Battery packs for a small flying robot vary from 50 to 53 mm in length, but the bay between its two end stops is 54.7 mm long. This part sits on the inner stop, whose face is 18 mm wide and 9 mm high, and keeps any of these packs, 30 mm wide and 15 mm high, against the outer stop. The pack rests on a 1 mm pad, weighs 43 g and is changed by hand after every flight; three a year are enough.

The gap to fill runs from 4.7 mm with the shortest pack to 1.7 mm with the longest. A soft foam block 5 mm thick covers both: it is squeezed by 0.3 mm at one end of the range and to a third of its thickness at the other. A printed spring or a screw would add parts for the same job.

The block is 16 mm wide and 8 mm high. That leaves 1 mm free at each side of the stop's face and lets its lower edge start level with the pack's underside, above the pad. Its corners have 2 mm radii.

It is laser-cut from 5 mm sheet, so the thickness needs no work, and bonded to the stop, so it stays behind when the pack is lifted out.

CAD program (CadQuery, mm):

```python
"""Battery cushion, drawn lying flat: x is its height on the stop, y its width, and z its thickness, from the bonded face at z = 0."""

import cadquery as cq

ROD_D = 6
ROD_GAP = 1.5  # with the rod's radius, this makes half the height of the inner stop
LONG_DROP = ROD_GAP + ROD_D / 2
HALF = 12
SOCKET_AF = 2 * LONG_DROP
BATTERY_SIZE = (50, 30, 15)
BATTERY_PAD = 1
STOP_HALF = 9
CUSHION = 5
BOARD_R = 2
DRIVER_SIZE = (35, 25, 1.2)
MODULE_SIZE = (28, 18, 1.2)
PAD_SIZES = {"battery": (BATTERY_SIZE[0] - 2, BATTERY_SIZE[1]), "cushion": (SOCKET_AF - BATTERY_PAD, 2 * STOP_HALF - 2),
             "driver": (DRIVER_SIZE[0], 2 * HALF - 2), "module": MODULE_SIZE[:2]}
kind = "cushion"
thickness = CUSHION

result = (
    cq.Workplane("XY")
    .rect(*PAD_SIZES[kind])
    .extrude(thickness)
    .edges("|Z")
    .fillet(BOARD_R)
)
```
